In each bay of a 10 kV switchgear row, a gas-filled load switch hangs in a level deck. The deck also parts the busbar space above from the cable space below.

Datum: the bay's middle, with y from its front.

- Room: 498 mm between the side sheets, and y = 131.5 to 815 between the bulkhead and the back's side flanges. Between those flanges, 495 mm apart, the back's sheet lies at y = 838.5.
- The switch body is a lying cylinder, 250 mm across, from y = 160 to 790. Its axis lies 16 mm above the deck.
- Its flanges, 330 mm wide overall, rest on the deck along both long sides.
- M8 bolts pass at x = ±148, seven a side at 98 mm pitch from y = 181, into steel bars under the deck.
- The switch weighs about 35 kg: two resin shells of 10 kg, the rest rotor, copper and bolts.
- Damp, dusty room.
- 900 decks a year.

The deck has to carry a 35 kg switch round a hole that takes away most of its middle. What remains is a strip 121 mm wide on each side. Even if each strip were a bare cantilever, 172 N x 100 mm on 672 x 1.5² / 6 = 252 mm³ gives about 70 MPa, so 1.5 mm sheet is enough.

All four edges are folded down by 25 mm. The folds stiffen the tray, and the side ones take two rivets each into the bay's sheets. The tray measures 498 x 706 mm and so closes the bay from side to side, up to the bulkhead and up to the back. At its full width it has to end at y = 814, before the back's side flanges. If all of it ended there, the gap of 24.5 mm before the back's sheet would let a finger, a tool or an arc's gas pass between the cables and the busbars, which may be live. So the rear edge, fold included, runs on to y = 838 over the middle 488 mm, between those flanges, and stops 0.5 mm before the sheet. On each side of it a slit stays, 3.5 mm wide and 5 mm at the corner relief. It stops a finger and lets little gas by, but a wire or a thin screwdriver could still pass.

The opening is 256 x 636 mm, 3 mm clear of the switch body all round. The flanges still bear on 37 mm of sheet a side. Fourteen 9 mm holes let the M8 bolts through to the bars below, which spread their pull on the thin sheet.

Galvanised steel, laser-cut and folded, needs no paint in the damp room.

The model, in FreeCAD:

```python
"""HV deck. The model's z is the brief's y, and its y points down from the deck's top face."""

import FreeCAD as App
import Part
from FreeCAD import Vector

SHEET = 2
THIN = 1.5
CLEAR = {4: 4.5, 5: 5.5, 6: 6.6, 8: 9, 10: 11, 12: 13.5, 16: 18}
RIVET_HOLE = 4.1
HV_BAY = 500
HV_DEPTH = 840
BAY_FLANGE = 25
BULKHEAD_Y = 130
SHELL_R = 125
SHELL_YS = (160, 790)
SHELL_FLANGE = 330
SHELL_BOLT_COUNT = 7
SHELL_BOLT_PITCH = 98
SHELL_BOLT_IN = 17
BOTH = (-1, 1)
X, Y = Vector(1, 0, 0), Vector(0, 1, 0)


def row(count, pitch, middle=0):
    return [middle + (k - (count - 1) / 2) * pitch for k in range(count)]


def grid(us, vs):
    return [(u, v) for u in us for v in vs]


def block(xs, ys, zs):
    low, high = zip(xs, ys, zs)
    return Part.makeBox(*(b - a for a, b in zip(low, high)), Vector(*low))


def wide(size, middle=0):
    return middle - size / 2, middle + size / 2


def channel(w, length, depth, t, r):
    """A bent sheet along z with its face on y = 0 and its flanges toward +y; r is the inside radius."""
    def body(width, y, radius):
        box = block(wide(width), (y, depth), wide(length))
        bends = [e for e in box.Edges
                 if abs(e.CenterOfMass.z) < 1e-6 and abs(e.CenterOfMass.y - y) < 1e-6]
        return box.makeFillet(radius, bends)
    return body(w, 0, r + t).cut(body(w - 2 * t, t, r))


def pan(w, h, depth, t, tongue, z=0):
    """A tray with its face on y = 0, its middle at height z and its flanges toward +y, relieved at the corners.
    Between the reliefs its upper end runs on by the tongue, fold included."""
    r = 2 * t
    relief, ear = r + t + 0.5, t + 0.3
    sides = channel(w, h - 2 * relief, depth, t, r)
    ends = channel(h + tongue, w - 2 * relief, depth, t, r).rotated(Vector(0, 0, 0), Y, 90)
    ends = ends.translated(Vector(0, 0, tongue / 2))
    ears = [block(wide(w - 2 * ear), (relief, depth), wide(t, (t - h) / 2))]  # none on the tongue
    for side in BOTH:
        ears.append(block(wide(t, side * (w - t) / 2), (relief, depth), wide(h - 2 * ear)))
    return sides.multiFuse([ends] + ears).removeSplitter().translated(Vector(0, 0, z))


HV_PAN_W, DECK_L = HV_BAY - SHEET, HV_DEPTH - BULKHEAD_Y - BAY_FLANGE - 3
DECK_Y = BULKHEAD_Y + 2 + DECK_L / 2
DECK_TONGUE = BAY_FLANGE - 1  # between the back's side flanges, to 0.5 before its sheet
SHELL_Y = sum(SHELL_YS) / 2
FLANGE_RIVET = 14
DECK_RIVET_YS = (200, 750)
SHELL_BOLT_XS, SHELL_BOLT_YS = wide(SHELL_FLANGE - 2 * SHELL_BOLT_IN), row(SHELL_BOLT_COUNT, SHELL_BOLT_PITCH, SHELL_Y)
SHELL_BOLTS = grid(SHELL_BOLT_XS, SHELL_BOLT_YS)

top = pan(HV_PAN_W, DECK_L, BAY_FLANGE, THIN, DECK_TONGUE, z=DECK_Y)
rivets = [Part.makeCylinder(RIVET_HOLE / 2, HV_BAY, Vector(-HV_BAY / 2, FLANGE_RIVET, z), X)
          for z in DECK_RIVET_YS]

window = block(wide(2 * SHELL_R + 6), (0, THIN), wide(SHELL_YS[1] - SHELL_YS[0] + 6, SHELL_Y))
corners = [e for e in window.Edges if abs(e.CenterOfMass.y - THIN / 2) < 1e-6]
window = window.makeFillet(3, corners)
bolts = [Part.makeCylinder(CLEAR[8] / 2, THIN, Vector(x, 0, z), Y) for x, z in SHELL_BOLTS]

deck = top.cut(rivets + [window] + bolts)

result = deck
Part.show(result)
```
